A trailer's handbrake turns on both sides of its hitch: the hand lever on one side, and on the other the arm to be designed here, 300 a year. Sideways distances count from the hitch's middle plane, the others from the pivot. The pivot is a 15.8 mm journal, free from 45.6 to 54.2 mm. A cross pin with 16 mm ends ties arm and lever together 85 mm from the pivot, 72 degrees below forward, and pushes the brake's link; the arm's share is about 0.8 kN. A spring post with a 16 mm end stands 50 mm from the pivot, 54 degrees above forward. Its spring pulls with an estimated 1 kN, 97 mm from the middle plane. The arm is exposed to rain and within reach of hands.

Three parallel pins at fixed places call for a flat plate with three holes. I cut it by laser from 7.94 mm S355. On the 8.6 mm journal that leaves 0.7 mm of play, so the arm can't bind once it is welded to pin and post.

The outline is a taut band round three circles of 20, 17 and 15 mm radius, about the pivot, the cross pin and the post. It keeps at least 6.9 mm of metal round each 16.2 mm hole and has no inside corners where a crack could start.

The spring governs the thickness, because it pulls 47 mm to the side of the plate's middle and tries to fold it. Where the post is welded in, the plate is about 30 mm wide, and the stress is 1,000 x 47 / 315 = 149 MPa, under half of yield. By the same sum a 4.76 mm plate would see 415 MPa, beyond yield.

Tumbling takes the sharp edges off for the sake of hands. Against the rain the arm is zinc-plated together with lever, pin and post, after welding, because zinc under a weld gives off harmful fumes.

The model, in CadQuery:

```python
"""Lever arm. With the lever and the cross pin it forms a yoke, which turns on both sides of the hitch.
The origin is on the pivot's axis, x points forward and y up. z = 0 is the plate's outer face, 53.9 mm from the hitch's middle plane, and z runs inward."""

from math import acos, atan2, cos, degrees, dist, radians, sin
import cadquery as cq

HEAVY = 7.94
LEVER_PIN_END = 16
LEVER_PIN_ARM = 85
LEVER_PIN_ANGLE = -72
SPRING_POST_ARM = 50
SPRING_POST_ANGLE = 54


def polar(radius, angle, at=(0, 0)):
    return at[0] + radius * cos(radians(angle)), at[1] + radius * sin(radians(angle))


LEVER_PIN, SPRING_POST = polar(LEVER_PIN_ARM, LEVER_PIN_ANGLE), polar(SPRING_POST_ARM, SPRING_POST_ANGLE)


def round_about(circles):
    """What a taut band round the circles (u, v, radius; anticlockwise) encloses."""
    normals = [
        degrees(atan2(b[1] - a[1], b[0] - a[0]) - acos((a[2] - b[2]) / dist(a[:2], b[:2])))
        for a, b in zip(circles, [*circles[1:], circles[0]])
    ]
    outline = cq.Workplane("XY")
    for k, (u, v, radius) in enumerate(circles):
        start, sweep_angle = normals[k - 1], (normals[k] - normals[k - 1]) % 360
        first, middle, last = [polar(radius, start + sweep_angle * f, (u, v)) for f in (0, 0.5, 1)]
        outline = outline.lineTo(*first) if k else outline.moveTo(*first)
        outline = outline.threePointArc(middle, last)
    return outline.close()


def yoke_outline():
    """Round the pivot, the pin that pushes the link, and the spring's post"""
    return round_about([(0, 0, 20), (*LEVER_PIN, 17), (*SPRING_POST, 15)])


result = (
    yoke_outline()
    .pushPoints([(0, 0)])
    .circle(16.2 / 2)
    .pushPoints([LEVER_PIN, SPRING_POST])
    .circle((LEVER_PIN_END + 0.2) / 2)
    .extrude(HEAVY)
)
```
